A small catch on a compass's plate is held by a single screw, and this part keeps it from turning about that screw, 6.9 mm away, when a thumb pushes it sideways with up to 10 N. It goes in from the map face, the datum: the 2.5 mm plate has a 3.5 mm counterbore 0.7 mm deep and a 1.85 mm hole, and the plastic catch behind it a 1.55 mm hole from 2.5 to 5.3 mm depth, where the lid's rim rests on it. Nothing may stand proud of the map face, a magnetic needle swings as near as 24 mm, and it gets rained on; 100,000 a year.

A second screw would also stop the catch from turning, but a peg is pressed in with one push. I head it from brass wire, which is not magnetic, and nickel plate it against the weather; nickel is magnetic, but so thin a film hardly pulls on the needle.

The shank is 1.6 mm across before it is knurled. Left smooth, it would be nominally a 0.05 mm press in the catch's hole, and a moulded hole only 0.05 mm too wide would leave it loose. So it has a straight knurl, 1.75 mm across the crests: that is a 0.2 mm press in the catch, or 0.15 mm in such a wide hole, and still 0.1 mm free in the plate's hole. The shank is 4.2 mm long under the head, which puts 2.4 mm of it in the catch and leaves 0.4 mm to the far end of the hole, so it can't lift the lid's rim. The end is tapered to find the hole.

The head is 3.2 mm across and 0.6 mm high. In the counterbore it ends 0.1 mm below the map face.

The push may act further from the screw than the peg does, but even twice the 10 N across the 2 mm² shank is a shear of only 10 MPa.

The part in CadQuery (millimetres):

```python
"""Catch peg. z = 0 is the head's underside, 0.7 mm below the map face; +z points out of that face."""

import cadquery as cq

peg_head_d = 3.2
peg_head_h = 0.6
peg_d = 1.6  # before the knurl is rolled
peg_l = 4.2
knurl_d = 1.75  # across the crests
knurl_n = 16


def peg_outline():
    r, head = knurl_d / 2, peg_head_d / 2
    return [(0, -peg_l), (r - 0.225, -peg_l), (r, 0.45 - peg_l), (r, 0), (head, 0), (head, peg_head_h - 0.2), (head - 0.2, peg_head_h), (0, peg_head_h)]


result = (
    cq.Workplane("XZ")
    .polyline(peg_outline())
    .close()
    .revolve(360, (0, 0, 0), (0, 1, 0))
    .cut(  # the knurl's grooves, as deep below peg_d as the crests stand above it
        cq.Workplane("XY")
        .polarArray(knurl_d / 2, 0, 360, knurl_n)
        .polygon(4, 2 * (knurl_d - peg_d))
        .extrude(-peg_l)
    )
)
```
